A stainer's lifting arm picks up slide racks by two pins. Design what joins arm and pins, for 150 machines a year. Datum: the arm's centreline over the rack's middle; X along the arm, Z up.

- The arm is 8 mm thick and 15 mm high, with M4 threads in its side at X ±36.
- The rack's pins are 5 mm thick and lie along X, free from 68 to 74 mm either side of the middle.
- With the arm at its lowest, the pins' axis is at Z -17 and the deck at Z -32. Vessel rims fill the space out to X ±58.5.
- The arm comes down beside the rack, then turns in under the pins. At the inner pin this sideways path is 11 mm.
- A wet rack weighs 0.4 kg and must not slide off while the arm turns.
- It dips near xylene, alcohol and dyes, and is wiped clean.

Both hooks come from one strip of 1.5 mm stainless steel 304, laser-cut and bent square at each end, so their spacing does not depend on assembly. Over the outside they measure 142 mm, which puts each hook within its pin's free length and well outside the vessel rims.

Each hook drops to Z -29, 3 mm above the deck. Its lip tops out at Z -21 and passes 1.5 mm under the pins. The lip reaches 7 mm past the seat's middle; with the pin's radius that makes 9.5 mm, inside the 11 mm path.

The seat is a notch 4 mm deep with a sloping flank, so a pin slides to the bottom and stays there when the arm turns. It lies under the arm's middle, so the rack does not twist the arm.

At the 7 mm wide stem, half a rack gives 2 x 13.5 / 12.25 = 2.2 MPa. Stiffness in handling, not strength, sets the sheet.

The part in OpenSCAD (millimetres):

```openscad
// Hook bracket. X counts from the axis that the arm turns about, so the rack's middle is at X 233.
// Y 0 is the arm's side face, with the arm's centreline at Y 4; Z is the brief's.

$fn = 96;
CLEAR = 4.5;  // clearance hole of an M4 screw
SLOT_R = 233;
HOOK_SPAN = 142;
ARM_T = 8;
HOOK_SCREWS = [SLOT_R - 36, SLOT_R + 36];
HOOK_X = [SLOT_R - HOOK_SPAN / 2, SLOT_R + HOOK_SPAN / 2];
HOOK_T = 1.5;
HOOK_H = 15;
HOOK_DROP = 29;
HOOK_OUT = 13;
HOOK_SEAT = 4;

function xy(c) = [c[0], c[1]];
function unit(v) = v / norm(v);

// The points of corner b, between a and c, rounded to the radius b[2] if it has one.
function corner(a, b, c) =
    len(b) < 3 ? [b] :
    let (
        r = b[2],
        u = unit(xy(b) - xy(a)),
        v = unit(xy(c) - xy(b)),
        side = sign(u[0] * v[1] - u[1] * v[0]),
        turn = acos(u * v),
        start = xy(b) - u * r * tan(turn / 2),
        inward = side * [-u[1], u[0]],
        n = ceil($fn * turn / 360)
    )
    [for (i = [0:n]) let (w = turn * i / n) start + r * (u * sin(w) + inward * (1 - cos(w)))];

// An outline from corners [x, y] or [x, y, radius].
module rounded(corners) {
    n = len(corners);
    polygon([
        for (i = [0:n - 1])
            each corner(corners[(i + n - 1) % n], corners[i], corners[(i + 1) % n])
    ]);
}

// The sheet along the arm, bent sideways at both ends, away from the arm, to the inside radius t.
module strip(x0, x1, t) {
    linear_extrude(HOOK_H, center = true)
        rounded([
            [x0, -HOOK_OUT], [x0, 0, 2 * t], [x1, 0, 2 * t], [x1, -HOOK_OUT],
            [x1 - t, -HOOK_OUT], [x1 - t, -t, t], [x0 + t, -t, t], [x0 + t, -HOOK_OUT]
        ]);
}

module hook(t) {
    y = ARM_T / 2;
    z = -HOOK_DROP;
    rotate([90, 0, 90])
        linear_extrude(t)
            rounded([
                [-HOOK_OUT, 0], [-HOOK_OUT, z, 2], [y + 7, z, 2], [y + 7, z + 8], [y + 5, z + 8],
                [y + 2, z + HOOK_SEAT, 2], [y - 2, z + HOOK_SEAT, 2], [-6, z + 10, 2], [-6, 0]
            ]);
}

x0 = HOOK_X[0];
x1 = HOOK_X[1];
t = HOOK_T;

difference() {
    union() {
        strip(x0, x1, t);
        // each seat lies under the arm's middle and takes a rack's 5 mm pin
        for (x = [x0, x1 - t])
            translate([x, 0, 0])
                hook(t);
    }
    for (x = HOOK_SCREWS)
        translate([x, 0, 0])
            rotate([90, 0, 0])
                cylinder(h = 4 * t, r = CLEAR / 2, center = true);
}
```
